Make me the pulley that drives the carriage of a 2 m wafer axis. The carriage needs 42 N and 1 m/s. The stepper gives 0.8 N·m at 800 rpm, and 1.2 N·m at most. The belt is HTD 5M, 15 mm wide, and its two runs together pull with 274 N.

The pulley sits on an upright shaft of 9.98 mm with a 3 × 3 × 12 mm key sunk 1.8 mm. Two spacers hold it endwise, with their faces 19 mm apart; they are 14 and 14.5 mm across. The shaft's own steps must not touch it.

Two 1 mm sheet flanges, 17 mm in the bore and 28 mm outside, are to be fixed to it with their outer faces 19 mm apart. The chamber around it is 36 mm wide. Air is drawn through that chamber, so rust must not form. The axis sells 600 a year, with one of these in each.

Speed sets the size: 1 m/s at 800 rpm is 75 mm a turn, or 15 teeth of 5 mm. Thrust is then 2π × 0.8/0.075 = 67 N against the 42 N needed.

The pulley is turned from stainless steel 1.4301, its teeth are milled and its keyway is broached. C45 cuts faster, but misses the need for no rust: nickel plating would keep rust off all but the rims, where it cracks as they are rolled over the flanges. 1.4301 rolls well and needs no plating. The toothed length is 17 mm, so the belt has 1 mm a side between the flanges. The hub's ends, at 16.9 mm, lie below the tooth roots and let the cutter run out. A rim at each end holds the flange. It is turned straight, 16.9 mm outside and 0.85 mm high, and the program draws it so, for the flange's 17 mm bore must pass it. Once the flange is on, the rim is rolled over it, to 18 mm outside and about 0.5 mm high. Its inside is 15.6 mm, so both spacers pass within it and bear on the hub's faces, 19 mm apart.

The keyway is 3 mm wide and 1.4 mm deep in the 10 mm bore. At 1.2 N·m the key carries 1,200/5 = 240 N on a flank of about 9 × 1.2 mm, or 22 MPa. The hub keeps 1.9 mm of wall outside the keyway.

The part in FreeCAD (millimetres):

```python
"""Drive pulley, of stainless steel 1.4301, as turned: its rims are rolled once the flanges are on."""

from math import asin, cos, pi, radians, sin, sqrt

import FreeCAD as App
import Part
from FreeCAD import Vector

BELT_PITCH = 5
CORD_OFFSET = 0.57
TOOTH_SINK = 0.6
GAP_R = 1.6
TIP_R = 0.4
TEETH = 15
LEAD = TEETH * BELT_PITCH
PULLEY_R = LEAD / (2 * pi) - CORD_OFFSET
PULLEY_L = 19
PULLEY_HUB_D = 17
PULLEY_FLANGE_T = 1
PULLEY_SEAT_D = PULLEY_HUB_D - 0.1
PULLEY_RIM_D, PULLEY_RIM_H = (15.6, PULLEY_SEAT_D), 0.85  # the hub's rim, still straight, so that the flange passes it
SHAFT_D = 10
KEY_W = 3
KEYWAY = 1.4


def pulley_section():
    pitch = 2 * pi / TEETH
    root = PULLEY_R - TOOTH_SINK  # centre of the gap's round bottom
    tip_v = GAP_R + TIP_R  # centre of the tip rounding, beside the gap's middle line
    tip_u = sqrt((PULLEY_R - TIP_R) ** 2 - tip_v ** 2)
    tip_angle = asin(tip_v / (PULLEY_R - TIP_R))
    bisector = (pi / 2 - tip_angle) / 2
    mid_u = tip_u + TIP_R * cos(bisector)
    mid_v = tip_v - TIP_R * sin(bisector)

    edges = []
    for i in range(TEETH):
        angle = radians(90) + i * pitch

        def at(u, v):
            """A point u outwards along the gap's middle line and v beside it."""
            return Vector(u * cos(angle) - v * sin(angle), u * sin(angle) + v * cos(angle), 0)

        def on_rim(turn):
            return at(PULLEY_R * cos(turn), PULLEY_R * sin(turn))

        edges += [
            Part.Arc(on_rim(-tip_angle), at(mid_u, -mid_v), at(tip_u, -GAP_R)).toShape(),
            Part.LineSegment(at(tip_u, -GAP_R), at(root, -GAP_R)).toShape(),
            Part.Arc(at(root, -GAP_R), at(root - GAP_R, 0), at(root, GAP_R)).toShape(),
            Part.LineSegment(at(root, GAP_R), at(tip_u, GAP_R)).toShape(),
            Part.Arc(at(tip_u, GAP_R), at(mid_u, mid_v), on_rim(tip_angle)).toShape(),
            Part.Arc(on_rim(tip_angle), on_rim(pitch / 2), on_rim(pitch - tip_angle)).toShape(),
        ]
    return Part.Face(Part.Wire(edges))


def pulley_body():
    bore, head = (d / 2 for d in PULLEY_RIM_D)
    rim = Part.makeCylinder(head, PULLEY_RIM_H).cut(Part.makeCylinder(bore, PULLEY_RIM_H))

    toothed = pulley_section().extrude(Vector(0, 0, PULLEY_L - 2 * PULLEY_FLANGE_T))
    toothed.translate(Vector(0, 0, PULLEY_FLANGE_T))
    seat = Part.makeCylinder(PULLEY_SEAT_D / 2, PULLEY_L)
    lower_rim = rim.translated(Vector(0, 0, -PULLEY_RIM_H))
    upper_rim = rim.translated(Vector(0, 0, PULLEY_L))
    return toothed.multiFuse([seat, lower_rim, upper_rim]).removeSplitter()


pulley = pulley_body()
pulley = pulley.cut(Part.makeCylinder(SHAFT_D / 2, PULLEY_L))
pulley = pulley.cut(Part.makeBox(SHAFT_D / 2 + KEYWAY, KEY_W, PULLEY_L, Vector(0, -KEY_W / 2, 0)))

result = pulley.removeSplitter()
Part.show(result)
```
